A guide rod keeps a lifting platform from running forward. It needs something fixed to swing on, 8.6° either way.

Measure from the middle plane of the rod's bearing. The steel bracket's face is 25 mm behind it. The bracket is 12.7 mm thick, with a 16 mm bore and three 9 mm holes on radius 18, reached from its back. The spherical bearing has a bore of 20 mm and an inner ring 16 mm wide. The rod itself, 55 mm across at its eye, reaches 7 mm from the middle plane toward the bracket.

On the other side a spacer of 25.4 mm diameter will stand on the bearing's ring, and behind it a plate. An M10 screw through both reaches 12.5 mm into your part and clamps the ring.

The rod pushes with 8.4 kN; the plate adds 2 kN sideways, 21 mm in front of the middle plane. 200 a year.

The pin stands off the bracket on a flange and carries load from both the rod and the plate. I size it as if it were free at its tip. At the root of the 20 mm part, 8 mm behind the middle plane, that gives 8.4 × 8 + 2 × 29 = 125 N m, or 165 MPa with the screw's hole in it. 42CrMo4 takes that on every lift with room to spare, and the clamped plate will relieve it.

The flange is 50.8 mm wide and 15 mm thick. It has three M8 threads on radius 18 for screws from behind the bracket. A 15.98 mm pilot, 8 mm long, centres it in the bore, so the screws needn't locate.

The flange ends 10 mm behind the middle plane, 3 mm clear of the rod. A 24 mm shoulder fills the last 2 mm and touches only the bearing's inner ring.

The pin is 19.98 mm in diameter, so that the ring slides on, and ends 0.2 mm inside the ring: the screw then clamps the ring, not the pin. The M10 thread is 15 mm deep.

CAD program (CadQuery, mm):

```python
"""Anchor pin."""

from math import acos, asin, atan2, cos, degrees, hypot, radians, sin, tan
import cadquery as cq


def polar(r, angle, centre=(0, 0)):
    return (centre[0] + r * cos(radians(angle)), centre[1] + r * sin(radians(angle)))


def ring(r, count, start=0, centre=(0, 0)):
    return [polar(r, start + 360 * k / count, centre) for k in range(count)]


PITCH = {3: 0.5, 4: 0.7, 5: 0.8, 6: 1, 8: 1.25, 10: 1.5}
CORE = {3: 2.5, 4: 3.3, 5: 4.2, 6: 5, 8: 6.8, 10: 8.5}
LEAD_IN = 0.5
ANCHOR_THREAD = (10, 15)
PIVOT_X = 135
PIVOT_Z = 70
LINK_L = 96
FOLDED_H = 131
STROKE = 60
FOLD = degrees(acos(FOLDED_H / 2 / LINK_L))
KNEE_BACK, KNEE_Z, TOP_PIVOT_Z = LINK_L * sin(radians(FOLD)), PIVOT_Z + FOLDED_H / 2, PIVOT_Z + FOLDED_H
CRANK_X = 295
CRANK_Z = 160
THROW = 30
JOINT_BORE = 20
JOINT_W = 16
JOINT_SHOULDER = 24
PIN_PLAY = 0.02
CONROD_L = hypot(CRANK_Z - KNEE_Z, CRANK_X - PIVOT_X + KNEE_BACK) - THROW
PIN_ROOT = -JOINT_W / 2
PIN_TIP = PIN_ROOT + JOINT_W - 0.2
BRACKET_Y = 25
RADIUS_TILT = degrees(asin(STROKE / 2 / CONROD_L))
ANCHOR = polar(CONROD_L, RADIUS_TILT, (PIVOT_X, TOP_PIVOT_Z))
ANCHOR_WAY = degrees(atan2(ANCHOR[1] - CRANK_Z, ANCHOR[0] - CRANK_X))
ANCHOR_D = 50.8
ANCHOR_T = 15
ANCHOR_PILOT = 16
ANCHOR_PILOT_H = 8
ANCHOR_HOLES = ring(18, 3, ANCHOR_WAY)


def drill_depth(m, depth):
    return depth + 3 * PITCH[m]


def blind_thread(z, m, depth):
    """Thread of this depth, with the tap drill's hole and point beyond it."""
    core, floor = CORE[m] / 2, drill_depth(m, depth)
    return (
        cq.Workplane("XZ", origin=(0, 0, z))
        .polyline([
            (0, 0),
            (0, -floor - core / tan(radians(59))),
            (core, -floor),
            (core, -depth),
            (m / 2, -depth),
            (m / 2, 0),
        ])
        .close()
        .revolve(360, (0, 0, 0), (0, 1, 0))
    )


def rod(d, z0, z1):
    return cq.Workplane("XY", origin=(0, 0, z0)).circle(d / 2).extrude(z1 - z0)


pin = (
    rod(ANCHOR_PILOT - PIN_PLAY, -BRACKET_Y - ANCHOR_PILOT_H, -BRACKET_Y)
    .union(rod(ANCHOR_D, -BRACKET_Y, ANCHOR_T - BRACKET_Y))
    .union(rod(JOINT_SHOULDER, ANCHOR_T - BRACKET_Y, PIN_ROOT))
    .union(rod(JOINT_BORE - PIN_PLAY, PIN_ROOT, PIN_TIP))
    .faces("<Z or >Z")
    .edges()
    .chamfer(LEAD_IN)
)
pin = pin.copyWorkplane(cq.Workplane("XY")).pushPoints(ANCHOR_HOLES).hole(8)
pin = pin.cut(blind_thread(PIN_TIP, *ANCHOR_THREAD))

result = pin
```
